- Seals the hood over an oil heater's electrical terminals. When the oil is cold, damp room air must not get in and wet the element ends, which carry 208 V.
- Above: a flat machined flange, as hot or cold as the oil, −25 to 200 °C.
- Below: the rim of a hood spun from 1 mm sheet, flat from 74 to 95 in diameter.
- Four M4 screws pull the hood up, evenly spaced on an 84 circle about the hood's axis. The gap left between flange and rim is about 2.
- Room: outside the rim, bolt heads leave a clear circle of 96.
- No pressure; only humid air, up to 60% at 25 °C. The hood comes off for service.
- 400 a year.

The seal has to stay soft from −25 to 200 °C against a thin rim held at only four points. Silicone does; nitrile would harden at the hot end. It is a flat ring, cut from sheet on a steel-rule die, which is cheap enough for 400 a year.

The sheet is 2.5 mm thick and is squeezed to about 2 mm, a fifth of its thickness. The screws are 59 mm apart in a straight line, and a 1 mm rim can bow between them. The soft ring follows it, where a thin hard gasket would leave a gap.

It is 95 mm outside, like the rim, and goes on with 0.5 mm to spare inside the bolt heads. Silicone keeps its volume, so when squeezed the ring widens from 11.5 to about 14.4 mm, bulges about 1.4 mm at each edge and can touch the heads; it is soft, and that does no harm. The bore is 72 mm, so the ring covers the whole flat part of the rim. Four 4.5 mm holes let the screws through, with more than 3 mm of silicone on either side of each, so the seal isn't broken there.

The model, in CadQuery:

```python
"""Hood gasket. Keeps damp air from the element ends while the oil is cold."""

import cadquery as cq

CLEAR = {3: 3.4, 4: 4.5, 5: 5.5, 6: 6.6, 8: 9}  # clearance holes, ISO 273 medium
HOOD_D = 70
HOOD_RIM_D = 95
HOOD_SCREWS_D = 84
HOOD_GASKET_BORE = HOOD_D + 2
HOOD_GASKET_T = 2.5


d = HOOD_RIM_D
bore = HOOD_GASKET_BORE
t = HOOD_GASKET_T
hole = CLEAR[4]

result = (
    cq.Workplane("XY")
    .circle(d / 2)
    .circle(bore / 2)
    .polarArray(HOOD_SCREWS_D / 2, 45, 360, 4)
    .circle(hole / 2)
    .extrude(t)
)
```
